This piece closes the back of a small stepper motor and holds its rear bearing true to the stator bore, since the rotor has only 0.07 mm of air. Datum: the stator's rear face on the axis, z rearward, y toward the socket.

- Stator 42 mm square, bore 26 H6; rotor core ends at z = −2.
- Bearing 16 × 5 mm, z = −0.5 to 4.5, 23 N across; a spring washer behind it needs room to z = 5.0. A 5 mm shaft passes.
- Winding: 14.4 mm off the axis to an octagon 19.0 mm to its flats, 4.5 high. A board and its fixings reach z = 6.0, with 0.2 mm of insulation behind.
- Four M3 screws on a 31 mm square. Three have heads 5.6 × 2.4 mm, undersides at z = 5.6, flush behind. The fourth has a 6 mm bush there, and its head stands out.
- Socket housing at +y: 22.26 mm wide, with feet 24.26 mm wide at y = 18.15 to 19.5, 6.3 long, narrowing 3.5° a side. It must not lift out.

100,000 a year.

Die-cast A380 gives the pocket, screw holes and socket opening in one shot; only the stack side is then turned. That one chucking cuts the rim, a 25.99 mm hub that enters the stator bore by 1 mm, and the 16.012 mm bearing seat, so the bearing follows the bore.

The seat runs to z = 5.0 and leaves the washer 0.5 mm. The pocket is 6.4 mm deep, which clears the board's fixings and the insulation and leaves a 1.6 mm floor.

The head pockets are 6.4 mm wide and 2.4 deep, so three heads lie flush and the fourth pocket takes the bush. The pockets would break into the winding pocket, so an 8.6 mm boss stands under each. The screw holes are cored at 3.2 mm at the rim and widen toward the head.

At +y the wall opens 22.4 mm wide, with a T-slot 24.4 mm wide across it. The slot catches the housing's feet by about 1 mm a side, and its 3.5° draft matches theirs.

CAD program (FreeCAD, mm):

```python
"""Rear bell."""

import math
import FreeCAD as App
import Part
from FreeCAD import Vector

FRAME = 42  # NEMA 17 flange
HOLE_PITCH = 31  # NEMA 17 hole pattern
BELL_L = 8
SHEET = 0.5
STATOR_SHEETS = 46
STACK_L = STATOR_SHEETS * SHEET
BORE = 26
POLES = 8
CORE_SHEETS = 18
CORE_L = CORE_SHEETS * SHEET
MAGNET_T = 1
ROTOR_L = 2 * CORE_L + MAGNET_T
SPACER_L = 1.5
BEARING_D = 16
BEARING_W = 5
REAR_BEARING_AT = ROTOR_L / 2 + SPACER_L
WAVE_ROOM = 0.5
BELL_CORNER_R, BELL_EDGE = 5.5, 0.8
DRAFT_OUT, DRAFT_IN, CAST_FILLET, CORE_END = 1.5, 3.5, 0.8, 0.6
STOCK = 0.3  # on turned faces
POCKET_R, POCKET_CORNER = 19.35, 1.5  # room for the winding
HUB_D, HUB_L, HUB_RELIEF = BORE - 0.01, 1, 0.25  # centres the bell in the stator's bore; 1 from the core, which the washer lets come 0.25 nearer
LEAD_IN = 0.3
SEAT_D = BEARING_D + 0.012  # the middle of G6: the outer rings slide
REAR_SEAT = REAR_BEARING_AT + BEARING_W + WAVE_ROOM - STACK_L / 2
REAR_POCKET = 6.4
REAR_HOLE = 7
HEAD_POCKET_D, HEAD_POCKET_DEEP = 6.4, 2.4
BOSS_D, BOSS_FROM = 8.6, 4.75  # under the screw heads
CORED_HOLE = 3.2  # at the rim; it widens toward the head as the pocket narrows, so the wall between them stays about 1 thick
GATEWAY_W, GATEWAY_FROM = 22.4, 15.2  # the opening for the socket
KEEPER_W, KEEPER_FROM, KEEPER_TO = 24.4, 17.6, 19.6  # T-slot for the feet of the socket housing


def slope(angle):
    return math.tan(math.radians(angle))


TIE_SPOTS = [(x * HOLE_PITCH / 2, y * HOLE_PITCH / 2) for x, y in ((-1, 1), (1, 1), (-1, -1), (1, -1))]


def rounded_polygon(sides, flat_r, corner_r, z):
    """A regular polygon with a flat toward +x and rounded corners."""
    step = 2 * math.pi / sides
    centre_r = (flat_r - corner_r) / math.cos(step / 2)
    arcs = []
    for i in range(sides):
        middle = (i + 0.5) * step
        centre = Vector(centre_r * math.cos(middle), centre_r * math.sin(middle), z)
        arcs.append([centre + Vector(corner_r * math.cos(a), corner_r * math.sin(a), 0)
                     for a in (i * step, middle, (i + 1) * step)])
    edges = []
    for i, arc in enumerate(arcs):
        edges.append(Part.Arc(*arc).toShape())
        edges.append(Part.LineSegment(arc[2], arcs[(i + 1) % sides][0]).toShape())
    return Part.Wire(edges)


def drafted_polygon(sides, flat_r, corner_r, z_from, z_to, draft):
    inset = (z_to - z_from) * slope(draft)
    return Part.makeLoft([rounded_polygon(sides, flat_r, corner_r, z_from),
                          rounded_polygon(sides, flat_r - inset, corner_r - inset, z_to)], True, True)


def fillet_at(shape, z, radius):
    """Rounds the edges that lie at height z."""
    return shape.makeFillet(radius, [e for e in shape.Edges if abs(e.CenterOfMass.z - z) < 1e-4])


def bell_block(height):
    """The drafted outside of a bell, from the stock on its rim up to height."""
    grow = STOCK * slope(DRAFT_OUT)
    block = drafted_polygon(4, FRAME / 2 + grow, BELL_CORNER_R + grow, -STOCK, height, DRAFT_OUT)
    return fillet_at(block, height, BELL_EDGE)


def drafted_disc(d, z_from, z_to):
    """A round core or boss that narrows from z_from to z_to."""
    length = abs(z_to - z_from)
    return Part.makeCone(d / 2, d / 2 - length * slope(DRAFT_IN), length,
                         Vector(0, 0, z_from), Vector(0, 0, 1 if z_to > z_from else -1))


def bell_hub(pocket):
    tip, end = HUB_D / 2 + STOCK, -HUB_L - STOCK
    return Part.makeCone(tip, tip + (pocket - end) * slope(DRAFT_IN), pocket - end, Vector(0, 0, end))


def bell_body(height, pocket, seat):
    """The block with the pocket for the winding, and in it the hub with its cored bearing seat."""
    room = drafted_polygon(POLES, POCKET_R, POCKET_CORNER, -STOCK, pocket, DRAFT_IN)
    room = fillet_at(room.cut(bell_hub(pocket)), pocket, CAST_FILLET)
    core = drafted_disc(BEARING_D - STOCK, -HUB_L - STOCK, seat - STOCK)
    core = fillet_at(core, seat - STOCK, CORE_END)
    body = bell_block(height).fuse(bell_hub(pocket)).removeSplitter()
    return body.cut(room).cut(core).removeSplitter()


def inner_cut(seat):
    """What the lathe takes from the stack side: rim, hub and bearing seat, in one chucking."""
    hub, bore, end = HUB_D / 2, SEAT_D / 2, -HUB_L
    points = [(0, end - 1), (FRAME, end - 1), (FRAME, 0), (hub + 2, 0), (hub + 2, HUB_RELIEF), (hub, HUB_RELIEF), (hub, end + LEAD_IN), (hub - LEAD_IN, end),
              (bore + LEAD_IN, end), (bore, end + LEAD_IN), (bore, seat), (0, seat)]
    profile = Part.makePolygon([Vector(x, 0, z) for x, z in points + points[:1]])
    return Part.Face(profile).revolve(Vector(0, 0, 0), Vector(0, 0, 1), 360)


def gateway_outline(z):
    """The opening for the socket and its T-slot at height z; the draft rounds its inward corners."""
    inset = (z + STOCK) * slope(DRAFT_IN)
    diagonal = inset * math.sqrt(0.5)
    side, keeper = GATEWAY_W / 2, KEEPER_W / 2
    right = [(side - inset, GATEWAY_FROM + inset),
             (side - inset, KEEPER_FROM), (side - diagonal, KEEPER_FROM + diagonal), (side, KEEPER_FROM + inset),
             (keeper - inset, KEEPER_FROM + inset), (keeper - inset, KEEPER_TO - inset),
             (side, KEEPER_TO - inset), (side - diagonal, KEEPER_TO - diagonal), (side - inset, KEEPER_TO),
             (side - inset, GATEWAY_FROM + FRAME / 2 - inset)]
    left = [(-x, y) for x, y in reversed(right)]
    points = [Vector(x, y, z) for x, y in right + left]
    edges = []
    for i in range(len(points)):
        if i % 5 == 1:  # an inward corner: start, middle and end of its arc
            edges.append(Part.Arc(points[i], points[i + 1], points[i + 2]).toShape())
        elif i % 5 != 2:
            edges.append(Part.LineSegment(points[i], points[(i + 1) % len(points)]).toShape())
    return Part.Wire(edges)


def gateway():
    # starts inside the stock, which is turned off later
    return Part.makeLoft([gateway_outline(-STOCK / 2), gateway_outline(REAR_POCKET)], True, True)


def screw_way():
    """The cored hole for a tie screw, with the pocket for its head."""
    seat = BELL_L - HEAD_POCKET_DEEP
    head = drafted_disc(HEAD_POCKET_D + 2 * HEAD_POCKET_DEEP * slope(DRAFT_IN), BELL_L, seat)
    hole = drafted_disc(CORED_HOLE + 2 * (seat + STOCK) * slope(DRAFT_IN), seat, -STOCK)
    return head.fuse(hole)


def rear_casting():
    casting = bell_body(BELL_L, REAR_POCKET, REAR_SEAT)
    spots = [Vector(x, y, 0) for x, y in TIE_SPOTS]
    boss = drafted_disc(BOSS_D, REAR_POCKET, BOSS_FROM)
    casting = casting.multiFuse([boss.translated(spot) for spot in spots]).removeSplitter()
    way = screw_way()
    for spot in spots:
        casting = casting.cut(way.translated(spot))
    casting = casting.cut(gateway())
    return casting.cut(drafted_disc(REAR_HOLE, BELL_L, REAR_SEAT - STOCK))


bell = rear_casting().cut(inner_cut(REAR_SEAT))

result = bell.removeSplitter()
Part.show(result)
```
